The upper half of a robot's shank hangs from the knee and lets the length below it be set over 72 mm in steps of 18 mm. Below the knee axis, two tabs 45 mm wide and 24 mm over their outsides, with a 10 mm gap, end at 83 mm and have four M6 screws at 56 and 74 mm, 9 mm either side of the middle; a lower blade, 45 mm wide and 9.9 mm thick, has six rows of two clear M6 holes, 18 mm apart both ways, with its top row at 126 mm, its end 8 mm above that row and the shoulder at its foot at 225 mm when shortest. A cuff clamp with a 45.2 x 24.2 mm window slides over the piece to 97.5 mm; it bears 1,000 N lengthwise, 28 N m in the plane of the stride and 72 N m sideways, and four are made a year.

The clamp's window fixes the outside at 45 x 24 mm. Inside that, a 10 mm slot for the blade leaves two plates of 7 mm. They share the sideways moment as a pair of forces 17 mm apart, 4.2 kN each. Across two holes that is 4,235/(31.8 x 7) = 19 MPa. This holds while the screws' grip keeps the blade from sliding lengthwise between the plates. If it slides, each plate bends alone under half the moment, at 36,000/(31.8 x 7²/6) = 139 MPa.

The tongue at the top is no stronger than plates that bend alone. It is 9.9 mm thick, and if the tabs relieved nothing, its first holes would see 72,000/(31.8 x 9.9²/6) = 139 MPa. 6061-T6 yields at about 240 MPa, so it is enough, and it mills easily from bar.

The fork has six rows of holes like the blade, so at full length two rows still meet. One plate has clear holes and the other is tapped, so no loose nuts are needed when a therapist changes the length. The slot runs 14 mm past the first row and ends in 4.5 mm corners.

CAD program (build123d, mm):

```python
"""Shank fork."""

from build123d import *

CLEAR = {2.5: 2.9, 3: 3.4, 4: 4.5, 5: 5.5, 6: 6.6}
LEAD_IN = 0.5
LINK_W, LINK_T, TONGUE_T, FIT = 45, 24, 10, 0.1
TONGUE_HALF = TONGUE_T / 2 - FIT / 2
GRID, ROWS = 18, 6
TONGUE_L, TAB_END = 34.5, 83
SHANK_ROW = 126
SHANK_FORK_END = SHANK_ROW + ROWS * GRID - GRID / 2
SLOT_OVER = 14
SLOT_R = 4.5
WAY_D = 7.8
WAY_W = 8
DOWN = (0, 0, -1)
ON_BASE = (Align.CENTER, Align.CENTER, Align.MIN)


def square_of(y, grid=GRID):
    return [(i * grid / 2, y + j * grid / 2) for i in (-1, 1) for j in (-1, 1)]


def rows_from(y, way):
    return [(i * GRID / 2, y + way * k * GRID) for k in range(ROWS) for i in (-1, 1)]


def at(points, z):
    return [(x, y, z) for x, y in points]


def span(x0, x1, y0, y1, r=0, mode=Mode.ADD):
    with Locations(((x0 + x1) / 2, (y0 + y1) / 2)):
        if r:
            RectangleRounded(abs(x1 - x0), abs(y1 - y0), r, mode=mode)
        else:
            Rectangle(abs(x1 - x0), abs(y1 - y0), mode=mode)


def outline(*points, mode=Mode.ADD):
    area = sum(a[0] * b[1] - a[1] * b[0] for a, b in zip(points, points[1:] + points[:1]))
    Polygon(*(points if area > 0 else points[::-1]), align=None, mode=mode)


def hole(points, way, d, depth):
    with Locations(*[Plane(p, z_dir=way) for p in points]):
        Cylinder(d / 2, depth, align=ON_BASE, mode=Mode.SUBTRACT)


def slot_section(x, y0, y1, half, r, turn=Rot(0, 0, 0)):
    with BuildSketch(Plane(turn * Plane.YZ.offset(x).location)) as section:
        span(y0, y1, -half, half, r)
    return section.sketch


def tongue(way):
    """Goes between two tabs; its shoulder at Y = 0 stops on their ends."""
    half, tip = TONGUE_HALF, way * TONGUE_L
    with BuildSketch(Plane.YZ) as section:
        outline((0, -half), (tip - way * LEAD_IN, -half), (tip, LEAD_IN - half), (tip, half - LEAD_IN), (tip - way * LEAD_IN, half), (0, half))
    return section.sketch


def cable_slot(y0, y1):
    with BuildSketch() as slot, Locations((0, (y0 + y1) / 2)):
        SlotOverall(abs(y1 - y0), WAY_W, rotation=90)
    return slot.sketch


first_row = SHANK_ROW
end = SHANK_FORK_END
wired = False

with BuildPart() as link:
    with BuildSketch():
        span(-LINK_W / 2, LINK_W / 2, TAB_END - end, 0)
    extrude(amount=LINK_T / 2, both=True)
    extrude(tongue(1), amount=LINK_W / 2, both=True)
    extrude(slot_section(0, -end, TAB_END - first_row + SLOT_OVER, TONGUE_T / 2, SLOT_R), amount=LINK_W, both=True, mode=Mode.SUBTRACT)
    hole(at(square_of(GRID), TONGUE_T), DOWN, CLEAR[6], LINK_T)
    hole(at(rows_from(TAB_END - first_row, -1), LINK_T / 2), DOWN, CLEAR[6], LINK_T / 2)
    hole(at(rows_from(TAB_END - first_row, -1), 0), DOWN, 6, LINK_T / 2)
    if wired:
        extrude(cable_slot(0.5, 2 * TONGUE_L), amount=TONGUE_T, both=True, mode=Mode.SUBTRACT)
        hole([(0, WAY_W, 0)], (0, -1, 0), WAY_D, first_row - TAB_END)

result = link.part
```
